A key slot, 10.6 x 3.3 mm, needs a flap behind it that keeps out dirt and spray. The key's tip pushes the flap inward and the flap lies beside the blade until the key leaves.

Take the slot's centre and the inner face of its plate as the datum. The hinge is a 1 mm pin, 2.7 below centre and 0.85 behind the plate. The chamber is 11.8 wide, from 3.7 below centre to 2.5 above, and 5.9 deep. The key is 3 mm thick and centred on the slot.

A torsion spring sits on the middle of the pin, 4.6 mm long and 1.7 across, and presses the flap shut with a few tenths of a newton. Water, salt and -40 to +80 °C are normal. Yearly need: 50,000.

The flap must cover the slot, yet fit the chamber when it is open. At 11.4 mm wide it overlaps the slot by 0.4 at each end. At 4.8 high it passes the slot's top edge by 0.45, and swung in through 90° it still ends 0.25 short of the chamber's floor.

It is stainless 304 strip, 0.3 thick, notched, curled and cut off in one progressive die. Thin strip matters here: open, the flap has to lie between the hinge and the key's face, and at 90° it clears the blade by 0.35.

Two knuckles, each 3 mm wide, curl 270° round the pin with a 1.1 mm bore. The 5.4 mm between them takes the spring. There the flap's lower edge is cut back by 0.75 to clear the coil, and still covers the slot's bottom edge by 0.3.

The model, in CadQuery:

```python
"""Shutter. Built about its hinge."""

import math
import cadquery as cq

SHUTTER_W = 11.4
SHUTTER_T = 0.3
SHUTTER_H = 4.8
KNUCKLE_R, KNUCKLE_W, KNUCKLE_CURL, KNUCKLE_RELIEF = 0.55, 3, 270, 0.75


def polar(r, angle):
    return r * math.cos(math.radians(angle)), r * math.sin(math.radians(angle))


def sector(plane, r0, r1, a0, a1):
    """A ring sector drawn on a workplane, ready to extrude."""
    middle = (a0 + a1) / 2
    return (
        plane.moveTo(*polar(r1, a0))
        .threePointArc(polar(r1, middle), polar(r1, a1))
        .lineTo(*polar(r0, a1))
        .threePointArc(polar(r0, middle), polar(r0, a0))
        .close()
    )


panel = (
    cq.Workplane("XZ", origin=(0, -KNUCKLE_R, 0))
    .center(0, SHUTTER_H / 2)
    .rect(SHUTTER_W, SHUTTER_H)
    .extrude(SHUTTER_T)
)
relief = (
    cq.Workplane("XZ", origin=(0, -KNUCKLE_R, 0))
    .center(0, KNUCKLE_RELIEF / 2)
    .rect(SHUTTER_W - 2 * KNUCKLE_W, KNUCKLE_RELIEF)
    .extrude(SHUTTER_T)
)
knuckle = sector(
    cq.Workplane("YZ", origin=(SHUTTER_W / 2 - KNUCKLE_W, 0, 0)),
    KNUCKLE_R, KNUCKLE_R + SHUTTER_T, 180, 180 + KNUCKLE_CURL,
).extrude(KNUCKLE_W)

result = panel.cut(relief).union(knuckle).union(knuckle.mirror("YZ"))
```
